- Gives a cover's fixing screw something to hold in, behind the cover, on a stacker's steel body.
- 480 a year: eight per truck, four behind a plastic hood and four behind sheet-steel covers.
- Screw: M8. It reaches 10.5 mm beyond the piece's front face behind the hood, or 9 mm behind a steel cover.
- The screw's axis is 20 mm from the steel plate that the piece stands on. At two of the steel covers' places this plate leans 24° from square: there the 20 mm is measured along the piece's rear face, and a gap of 4.2 mm is left at the front.
- A steel cover, or the sleeve round a hood screw, bears flat on its face.
- Load: the cover's weight and the screw's tightening.
- The covers come off for service, so the thread is used again and again.
- Dry, indoors; painted together with the body.

One shape has to serve all eight places, so it is a plain, nearly square plate: 40 × 40.1 mm with an M8 thread in the middle. Each of its edges is then 20 mm from the screw, and any of them can stand on the body.

The thickness of 9.53 mm comes from the thread. It uses all 9 mm of the shorter screw, more than one diameter, and lets the longer one show by only 1 mm. The next thinner plate, 6.35 mm, would leave less than one diameter.

S355 plate is laser-cut, drilled and tapped in a jig, and welded along one edge, from behind only, so that no bead holds the cover off its face. Corners are rounded by 2 mm. The welder places it with a template of the cover, so the hole meets its screw although the body has moved with welding.

CAD program (CadQuery, mm):

```python
"""Tab."""

import cadquery as cq

T10 = 9.53
TAB_SIZE = 40
TAB_TAIL = 20.1

tail = TAB_TAIL

tab = (
    cq.Workplane("XY")
    .box(TAB_SIZE / 2 + tail, TAB_SIZE, T10, centered=False)
    .translate((-TAB_SIZE / 2, -TAB_SIZE / 2, 0))
    .edges("|Z")
    .fillet(2)
    .cut(cq.Workplane("XY").circle(8 / 2).extrude(T10))
)

result = tab
```
